Background: a swing bolt clamps a drone's folding arm in its flying position. This part joins the bolt's M6 stud to the pivot on the hull. Datum: the pivot's axis.

- Pivot: a fixed 5 mm dowel, held between two cheeks 22.2 mm apart.
- Behind it is a flat floor, 6 mm from the axis, which runs at least 10 mm past the pivot.
- Latched, the stud points 12° away from the floor. It must swing a further 67° or so, away from the floor, and stop there without a separate piece.
- The stud is 50 mm long, on a line through the pivot's axis, and begins 16 mm from it.
- Pull along the stud: 830 N.
- Worked by hand several times a day, outdoors.
- 800 a year are needed.

The part is an eye with a threaded end, and its profile can do the stopping too. I mill it from 6061, which is ample: the eye's two walls, 2.45 × 22 mm each, carry 830 N at about 8 MPa.

The eye is 10 mm across, so it turns 1 mm clear of the floor. Its bore is 5.1 mm, for a free fit on the dowel. At 22 mm high it fills the space between the cheeks with 0.2 mm of play, which keeps the stud from wagging.

A heel at the back reaches 8.6 mm from the axis, farther than the 6 mm to the floor. Its corner meets the floor after 67.5° of swing.

The body reaches 30 mm from the axis and gives the M6 stud 14 mm of thread. A shallow recess in the outer face, 0.8 mm deep, leaves 1.2 mm of metal over the thread.

The model, in FreeCAD:

```python
"""Latch link."""

import math

import FreeCAD as App
import Part
from FreeCAD import Vector

X = Vector(1, 0, 0)
PITCH = {3: 0.5, 4: 0.7, 5: 0.8, 6: 1}
LINK_L = 30
LINK_W = 10
LINK_H = 22
LINK_HEEL = 7
LINK_EYE = 5.1
LINK_RECESS, LINK_RECESS_AT, LINK_RECESS_DEPTH = (18, 8, 2.5), 19, 0.8  # in its outer face: length, width and corner
STUD_THREAD = 15.5


def hole(d, start, way, length):
    return Part.makeCylinder(d / 2, length, start, way)


def tapped(d, start, way, length):
    """A blind thread, and the tapping hole three pitches deeper."""
    return hole(d, start, way, length).fuse(hole(d - PITCH[d], start, way, length + 3 * PITCH[d]))


def make_latch_link():
    """The swing bolt's eye. Its heel meets the base when it has swung clear."""
    r = LINK_W / 2
    z = -LINK_H / 2

    # The heel's flank starts where it leaves the round of the eye
    flank = Vector(-4.6, 1.9, 0)
    way = Vector(-LINK_HEEL, -r, 0) - flank
    a, b, c = way.dot(way), flank.dot(way), flank.dot(flank) - r**2
    t = (-b + math.sqrt(b**2 - a * c)) / a
    leave = Vector(flank.x + t * way.x, flank.y + t * way.y, z)

    top = Vector(0, r, z)
    middle = Vector(-r * math.sqrt(0.5), r * math.sqrt(0.5), z)
    points = [leave, Vector(-LINK_HEEL, -r, z), Vector(LINK_L, -r, z), Vector(LINK_L, r, z), top]
    edges = [Part.Arc(top, middle, leave).toShape()]
    edges += [Part.LineSegment(p, q).toShape() for p, q in zip(points, points[1:])]
    part = Part.Face(Part.Wire(edges)).extrude(Vector(0, 0, LINK_H))

    part = part.cut(hole(LINK_EYE, Vector(0, 0, z), Vector(0, 0, 1), LINK_H))

    length, width, corner = LINK_RECESS
    recess = Part.makeBox(length, LINK_RECESS_DEPTH, width, Vector(LINK_RECESS_AT - length / 2, -r, -width / 2))
    recess = recess.makeFillet(corner, [e for e in recess.Edges if abs(e.Length - LINK_RECESS_DEPTH) < 1e-6])
    part = part.cut(recess)

    part = part.cut(tapped(6, Vector(LINK_L, 0, 0), -X, STUD_THREAD))
    return part.removeSplitter()


result = make_latch_link()
Part.show(result)
```
